- This piece closes the top of a robot pedestal's column and gives a removable top plate something to be screwed and located on.
- Datum: centre of its upper face.
- Below: a steel tube, 180 mm square, 8 mm wall, permanently joined to it.
- Above: the top plate, with eight M10 screws at (±65, ±65), (±65, 0) and (0, ±65), which reach 20 mm down.
- Two 10 mm dowels at (65, 32.5) and (-65, -32.5), standing 10 mm out of it; they are 24 mm long.
- The top plate has a round rim, 76 mm across and 1 mm high, on its underside at the centre, which must not touch. Air and condensate pass there.
- Load: 1.5 kN·m of tilt and 920 N·m of twist.
- Quantity: 300 a year.

The cap must stay flat when it is joined to the tube, since the top plate lies on it. I weld it, and make it 24 mm thick, three times the tube's wall, so that the weld hardly draws it. At 200 mm square it overhangs the tube by 10 mm, enough for the fillet.

It is laser cut from S235, then faced, tapped and reamed while it is still a loose plate. The M10 threads go right through, so the screws have their full 20 mm. In tilt the outer screws see about 2.3 kN each, which is little for M10.

The dowel holes are 14 mm deep. If the screws slipped, twist would put 920 / 0.145 = 6.3 kN on each dowel, or 45 MPa on the hole's wall. An 80 mm opening clears the 76 mm rim and vents the column.

CAD program (build123d, mm):

```python
"""Column cap. Three times as thick as the column's wall, and hardly wider, so that its weld doesn't draw it.

The origin is the centre of its underside; the brief's datum, on the upper face, lies at z = 24.
"""

from collections import namedtuple
from build123d import *

DOWN = (Align.CENTER, Align.CENTER, Align.MAX)


def grid(at, xs, ys):
    return [at * Pos(x, y) for x in xs for y in ys]


def lifted(places, height):
    return [p * Pos(0, 0, height) for p in places]


def sunk(d, depth):
    Cylinder(d / 2, depth, align=DOWN, mode=Mode.SUBTRACT)


Dowel = namedtuple("Dowel", "d length pressed")  # ISO 2338; it is pressed so deep, and the rest slides into a hole that is a millimetre deeper
FOOT_DOWEL = Dowel(10, 24, 14)
CAP_W, CAP_T = 200, 24  # the top plate is screwed to a cap on the column, since the welded pedestal is too tall for the mill
CAP_M = 10
CAP_PITCH = 65
FOOT_R = 20
VENT_D, VENT_RIM = 60, 76  # the top plate's underside keeps a raw rim round the vent, by which it is clamped on the mill
CAP_SCREWS = grid(Pos(), (-CAP_PITCH, 0, CAP_PITCH), (-CAP_PITCH, CAP_PITCH)) + grid(Pos(), (-CAP_PITCH, CAP_PITCH), (0,))
CAP_DOWELS = [Pos(way * CAP_PITCH, way * CAP_PITCH / 2) for way in (1, -1)]


def pedestal_plate(width, thick, holes, d, vent=VENT_D):
    with BuildPart() as plate:
        with BuildSketch():
            RectangleRounded(width, width, FOOT_R)
            Circle(vent / 2, mode=Mode.SUBTRACT)
        extrude(amount=thick)
        with Locations(*holes):
            Hole(d / 2)
    return plate.part


with BuildPart() as cap:
    add(pedestal_plate(CAP_W, CAP_T, CAP_SCREWS, CAP_M, VENT_RIM + 4))
    with Locations(*lifted(CAP_DOWELS, CAP_T)):
        sunk(FOOT_DOWEL.d, FOOT_DOWEL.pressed)

result = cap.part
```
